Closes the back of a bed actuator's housing; 20,000 a year. Datum: rod axis at the seam; x rearward, y sideways, z up (mm).
- Housing rim, 3 wide: tower 72 wide about y −22.4, crown R190 at z 140, underside rising 15° outward from (−42, −1.8); gear case R25 round the rod, widened on the motor's side to an R5 corner at (−42, −20.5), with lobes of R5.7 round the fork screws at 40, 225 and 315° and of R5.2 round the housing screw at (19.8, 27.5). Its groove is 1.3 wide, 3.2 deep, with a 2 mm high rubber cord.
- Five 3.5 mm screws into the housing at (y, z): (−53.2, 124), (8.4, 124), (−53.2, 20), (−37, −15), (19.8, 27.5), each with a 1.2 mm O-ring.
- Rear fork: 42.9 round with a 40×2 O-ring in a 40 mm groove at x 28. It leaves at x 34 as an octagon 41.6 across flats, which must not turn. Four 3.5 mm screws beside it, on R25 at 40, 135, 225 and 315°.
- Motor: 58 diameter, upright at y −22.4.
- Cable grommet: 8.4 hole, half in each shell, at y −50.3.
- No rod thrust. Splashes, IP44, flame class V-0.

The lid carries no thrust, so plastic will do: PA6-GF30 V0, injection moulded and parted on the seam, with 3 mm walls and 1.5° draft.

A tongue 1 mm wide and 1.6 high enters the housing's groove. It leaves 1.6 mm for the 2 mm cord, a 20 % squeeze.

The five screws sit only 3.5 mm behind the seam, four of them in pockets open to the side. Short screws then reach the housing, and solid parts of the mould can form the pockets instead of slender pins. A recess 6.5 mm wide and 0.95 deep under each head takes the O-ring.

Round the fork, a 43.1 mm bore squeezes the 2 mm O-ring to 1.55. Its mouth widens to 44.1 so that the ring isn't cut on the way in. The opening behind it is an octagon with 0.1 mm of play at each flat, which holds the fork's angle. Four bosses with 12 mm pilot holes take the screws beside it.

Flutes 0.7 mm deep run round the tower.

The model, in CadQuery:

```python
"""Rear lid."""

import cadquery as cq
from math import acos, asin, atan2, cos, degrees, hypot, radians, sin, sqrt, tan


def polar(r, angle):
    return r * cos(radians(angle)), r * sin(radians(angle))


def lean(length, angle):
    return length * tan(radians(angle))


MOTOR_Y = -22.4
WALL = 3
DRAFT = 1.5
FINE_DRAFT = 0.6
TOWER_FRONT, TOWER_REAR, TOWER_WIDTH, TOWER_TOP = -43.5, 35.5, 72, 140
SIDE_R, CORNER_R, DOME_R, CROWN_R = 72, 8, 190, 0.8
FLUTES, FLUTE_PITCH, FLUTE_START, FLUTE_DEPTH, FLUTE_R = 19, 4, 36, 0.7, 3.5
LABEL_BAND = 37
CASE_R, CASE_REAR, CASE_SIDE, CASE_TOP = 25, 34, -42, 24
CASE_KEEL, CASE_CORNER_R = -20.5, 5
FLOOR_Z, FLOOR_SLOPE = -1.8, 15  # the tower's underside, where it leaves the gear case
EAR, EAR_R, EAR_SLOPE = (19.8, 27.5), 5.2, 15
LOBE_R, WAIST_R = 5.7, 4
FLOOR_EDGE_R = 0.8
SLEEVE_WALL = 2.4
LID_SEAT, POCKET_R, POCKET_WALL = 3.5, 5.5, 2.5
POCKET_SPAN = 30.8
POCKETS = [(MOTOR_Y - POCKET_SPAN, 124), (MOTOR_Y + POCKET_SPAN, 124), (MOTOR_Y - POCKET_SPAN, 20), (-37, -15)]
LID_SCREWS = [*POCKETS, EAR]
LOBE_ANGLES = (40, 135, 225, 315)
FORK_SCREWS = [polar(CASE_R, a) for a in LOBE_ANGLES]
BOSS_R = 3.7
PILOT = 2.7
FORK_PILOT_DEPTH = 12
SCREW_CLEARANCE = 3.9
SCREW_SEAL_D = 6.5
SCREW_SEAL_DEPTH = 0.95
TONGUE_WIDTH = 1
TONGUE_HEIGHT = 1.6
GROMMET_Y = -50.3
GROMMET_NECK = 8.4
GROMMET_Z = FLOOR_Z + lean(CASE_SIDE - GROMMET_Y, FLOOR_SLOPE)
GROMMET_PLACE = cq.Plane(
    origin=(0, GROMMET_Y, GROMMET_Z),
    xDir=(1, 0, 0),
    normal=(0, sin(radians(FLOOR_SLOPE)), cos(radians(FLOOR_SLOPE))),
)
CAST_DRAFT = 1
INDEX_FLATS, INDEX_CORNERS, INDEX_PLAY = 20.8, 21.1, 0.1  # the fork's octagon, from its axis to the flats and to the cut corners, and the play round it; eight positions, 45 degrees apart
GLAND_D, GLAND_FRONT, GLAND_MOUTH = 43.1, 24, 44.1  # the fork's bore in the lid


def across(x):
    return cq.Workplane("YZ", origin=(x, 0, 0))


def tangent_outline(rounds, inset, x=0):
    """An outline across X that runs anticlockwise over rounds (y, z, radius) and their tangents. Hollows have negative radii."""
    normals = []
    for (y0, z0, r0), (y1, z1, r1) in zip(rounds, rounds[1:] + rounds[:1]):
        normals.append(degrees(atan2(z1 - z0, y1 - y0) - acos(round((r0 - r1) / hypot(y1 - y0, z1 - z0), 12))))
    outline, end = across(x), None
    for (y, z, r), a, b in zip(rounds, normals[-1:] + normals, normals):
        turn = (b - a) % 360 - 360 * (r < 0)
        arc = [polar(r - inset, a + turn * k / 2) for k in range(3)]
        first, middle, last = [(y + dy, z + dz) for dy, dz in arc]
        if end is None:
            outline = outline.moveTo(*first)
        elif hypot(first[0] - end[0], first[1] - end[1]) > 0.001:
            outline = outline.lineTo(*first)
        outline = outline.threePointArc(middle, last)
        end = last
    return outline.close()


def drafted(rounds, start, length, angle, inset=0):
    """The outline over the rounds extruded along X, narrowing by the draft angle."""
    root = tangent_outline(rounds, inset, start).val()
    tip = tangent_outline(rounds, inset + lean(length, angle), start + length).val()
    return cq.Solid.makeLoft([root, tip], True)


def peg(at, start, end, r, angle=FINE_DRAFT):
    """A boss or core pin along X at (y, z), of radius r at its start."""
    length = abs(end - start)
    return cq.Solid.makeCone(r, r - lean(length, angle), length, cq.Vector(start, *at), cq.Vector(end - start, 0, 0))


def index_core(apothem, rotation):
    """An octagonal core that narrows from the seam to the rear of the case."""
    plane = cq.Plane(origin=(0, 0, 0), xDir=(0, *polar(1, rotation)), normal=(1, 0, 0))
    corner_r = (apothem + lean(CASE_REAR, CAST_DRAFT)) / cos(radians(22.5))
    return cq.Workplane(plane).polygon(8, 2 * corner_r).extrude(CASE_REAR, taper=CAST_DRAFT)


def waist(lobe_angle, side):
    """The hollow between the gear case and a screw lobe."""
    reach = CASE_R + WAIST_R
    spread = degrees(acos((CASE_R ** 2 + reach ** 2 - (LOBE_R + WAIST_R) ** 2) / (2 * CASE_R * reach)))
    return (*polar(reach, lobe_angle + side * spread), -WAIST_R)


def case_rounds():
    """The gear case from its corner on the motor side, under the rod, to the upper lobe on the far side."""
    upper, _, near, far = LOBE_ANGLES
    barrel, lobes = (0, 0, CASE_R), [(*at, LOBE_R) for at in FORK_SCREWS]
    return [(CASE_SIDE + CASE_CORNER_R, CASE_KEEL + CASE_CORNER_R, CASE_CORNER_R), lobes[2], waist(near, 1), barrel,
            waist(far, -1), lobes[3], waist(far, 1), barrel, waist(upper, -1), lobes[0]]


def case_outline(ear):
    if ear:
        top = [(*EAR, EAR_R), (0, EAR[1] + lean(EAR[0], EAR_SLOPE), EAR_R)]
    else:
        top = [waist(LOBE_ANGLES[0], 1), (0, 0, CASE_R)]
    return [*case_rounds(), *top, (CASE_SIDE + CASE_CORNER_R, CASE_TOP - CASE_CORNER_R, CASE_CORNER_R)]


def tower(inset):
    height = TOWER_TOP + 2 * CASE_R
    body = (
        cq.Workplane("XY", origin=((TOWER_FRONT + TOWER_REAR) / 2, MOTOR_Y, -CASE_R))
        .rect(TOWER_REAR - TOWER_FRONT - 2 * inset, 2 * TOWER_WIDTH)
        .extrude(height)
    )
    for side in (1, -1):
        centre = (0, MOTOR_Y + side * (SIDE_R - TOWER_WIDTH / 2), -CASE_R)
        body = body.intersect(cq.Workplane("XY", origin=centre).circle(SIDE_R - inset).extrude(height))
    body = body.edges("|Z").fillet(CORNER_R - inset)
    dome = (
        cq.Workplane("XY")
        .sphere(DOME_R - inset)
        .rotate((0, 0, 0), (0, 1, 0), 90)
        .translate((0, MOTOR_Y, TOWER_TOP - DOME_R))
    )
    return body.intersect(dome).faces("%SPHERE").edges().fillet(CROWN_R)


def shell_body(inset):
    """The lid's body. Inset 0 gives the skin, WALL the room inside."""
    floor = cq.Plane(origin=(0, CASE_SIDE, FLOOR_Z), xDir=(0, *polar(1, -FLOOR_SLOPE)), normal=(1, 0, 0))
    above_floor = (
        cq.Workplane(floor)
        .center(0, inset + TOWER_TOP)
        .rect(3 * TOWER_WIDTH, 2 * TOWER_TOP)
        .extrude(TOWER_WIDTH, taper=DRAFT)
    )
    step = (  # the gear case ends short of the tower
        cq.Workplane("XZ")
        .polyline([(CASE_REAR - inset, -CASE_R), (TOWER_REAR + 1, -CASE_R), (TOWER_REAR + 1, CASE_TOP + inset + 1),
                   (CASE_REAR - inset, CASE_TOP + inset)])
        .close()
        .extrude(TOWER_WIDTH, both=True)
    )
    body = (
        tower(inset)
        .intersect(above_floor)
        .cut(step)
        .union(drafted(case_outline(ear=False), 0, CASE_REAR - inset, DRAFT, inset))
    )
    if not inset:  # blend along the tower's lower edge
        body = (
            body.edges("%ELLIPSE")
            .filter(lambda e: FLOOR_Z <= e.Center().z <= CASE_TOP)
            .sort(lambda e: e.Length())[-1]
            .fillet(FLOOR_EDGE_R)
        )
    return body


def flutes():
    """The hollow flutes that run round the end of the tower, up to the plain band."""
    grow = FLUTE_R - FLUTE_DEPTH
    z, rear, centre = FLUTE_START + FLUTE_PITCH / 2, TOWER_REAR + grow, SIDE_R - TOWER_WIDTH / 2
    start = degrees(asin(LABEL_BAND / 2 / (SIDE_R + grow)))
    turn = degrees(asin((TOWER_REAR - CORNER_R) / (SIDE_R - CORNER_R)))
    corner = centre - (SIDE_R - CORNER_R) * cos(radians(turn))
    near = [(x, centre + y) for x, y in (polar(SIDE_R + grow, a - 90) for a in (start, (start + turn) / 2, turn))]
    far = [(x, -y) for x, y in reversed(near)]
    path = (
        cq.Workplane("XY", origin=(0, MOTOR_Y, z))
        .moveTo(*near[0])
        .threePointArc(near[1], near[2])
        .tangentArcPoint((rear, corner), relative=False)
        .lineTo(rear, -corner)
        .tangentArcPoint(far[0], relative=False)
        .threePointArc(far[1], far[2])
        .wire()
    )
    plane = cq.Plane(origin=(near[0][0], MOTOR_Y + near[0][1], z), xDir=(0, 0, 1), normal=(*polar(1, start), 0))
    ridge = -sqrt(FLUTE_R ** 2 - (FLUTE_PITCH / 2) ** 2)
    hollows = cq.Workplane(plane).moveTo(-FLUTE_R, 0)
    for k in range(FLUTES):
        middle = k * FLUTE_PITCH
        end = (middle + FLUTE_PITCH / 2, ridge) if k < FLUTES - 1 else (middle + FLUTE_R, 0)
        hollows = hollows.threePointArc((middle, -FLUTE_R), end)
    return hollows.close().sweep(path)


def seam_band(width, height):
    """A band along the middle of the housing's rim."""
    corner, nook, half = 2.6, 0.3, TOWER_WIDTH / 2
    dome, far, near = TOWER_TOP - DOME_R, MOTOR_Y + half, MOTOR_Y - half
    crown = dome + sqrt((DOME_R - corner) ** 2 - (half - corner) ** 2)
    rounds = [*case_rounds(), (*EAR, EAR_R),
              (far + nook, EAR[1] + lean(EAR[0] - far - nook, EAR_SLOPE) + (EAR_R + nook) / cos(radians(EAR_SLOPE)), -nook),
              (far - corner, crown, corner), (MOTOR_Y, dome, DOME_R), (near + corner, crown, corner),
              (near + corner, FLOOR_Z + lean(CASE_SIDE - near - corner, FLOOR_SLOPE) + corner / cos(radians(FLOOR_SLOPE)), corner),
              (CASE_SIDE - nook, FLOOR_Z + lean(nook, FLOOR_SLOPE) - nook / cos(radians(FLOOR_SLOPE)), -nook)]
    inside = tangent_outline(rounds, (WALL + width) / 2).extrude(height)
    return tangent_outline(rounds, (WALL - width) / 2).extrude(height).cut(inside)


def grommet_hole():
    return cq.Workplane(GROMMET_PLACE).workplane(offset=-0.5).circle(GROMMET_NECK / 2).extrude(WALL + 1)


def pocket_outlines(r):
    """The screw pockets, open to the side; the lowest is open downward too."""
    outlines = []
    for y, z in POCKETS:
        out = 1 if y > MOTOR_Y else -1
        if z > 0:
            outlines.append([(y, z, r), (y + 2 * out * r, z, r)])
        else:
            outlines.append([(y, z, r), (y - 2 * r, z, r), (y - 2 * r, z - 2 * r, r), (y, z - 2 * r, r)])
    return outlines


def lid_skin():
    skin = shell_body(0).union(drafted(case_outline(ear=True), 0, LID_SEAT, DRAFT)).cut(flutes())
    for pocket in pocket_outlines(POCKET_R):
        skin = skin.cut(drafted(pocket, LID_SEAT, TOWER_REAR, -DRAFT))
    for at in LID_SCREWS:
        skin = skin.cut(peg(at, LID_SEAT, LID_SEAT - SCREW_SEAL_DEPTH, SCREW_SEAL_D / 2, DRAFT))
    return skin


def lid_room():
    room = shell_body(WALL)
    for pocket in pocket_outlines(POCKET_R + POCKET_WALL):
        room = room.cut(drafted(pocket, 0, TOWER_REAR, -DRAFT))
    for at in FORK_SCREWS:
        room = room.cut(peg(at, CASE_REAR - FORK_PILOT_DEPTH - 2, CASE_REAR, BOSS_R, -FINE_DRAFT))
    room = room.cut(peg((0, 0), GLAND_FRONT, CASE_REAR, GLAND_D / 2 + SLEEVE_WALL, -FINE_DRAFT))
    gland = (
        cq.Workplane("XY")
        .polyline([(0, 0), (CASE_REAR - WALL, 0), (CASE_REAR - WALL, GLAND_D / 2), (GLAND_FRONT + 1.5, GLAND_D / 2 + 0.05),
                   (GLAND_FRONT, GLAND_MOUTH / 2), (0, GLAND_MOUTH / 2 + lean(GLAND_FRONT, FINE_DRAFT))])
        .close()
        .revolve(360, (0, 0, 0), (1, 0, 0))
    )
    index = index_core(INDEX_FLATS + INDEX_PLAY, 0).intersect(index_core(INDEX_CORNERS + INDEX_PLAY, 22.5))
    return room.union(gland).union(index)


def fork_screw_holes():
    return [peg(at, CASE_REAR, CASE_REAR - FORK_PILOT_DEPTH, PILOT / 2 + 0.1, 0.5) for at in FORK_SCREWS]


def lid_screw_holes():
    return [peg(at, 0, LID_SEAT - SCREW_SEAL_DEPTH, SCREW_CLEARANCE / 2 + 0.05) for at in LID_SCREWS]


def lid_tongue():
    gap = cq.Workplane(GROMMET_PLACE).box(2 * WALL, GROMMET_NECK, 3 * WALL)
    return seam_band(TONGUE_WIDTH, -TONGUE_HEIGHT).cut(gap)


lid = lid_skin().cut(lid_room())
for hole in [*lid_screw_holes(), *fork_screw_holes(), grommet_hole()]:
    lid = lid.cut(hole)
lid = lid.union(lid_tongue())

result = lid
```
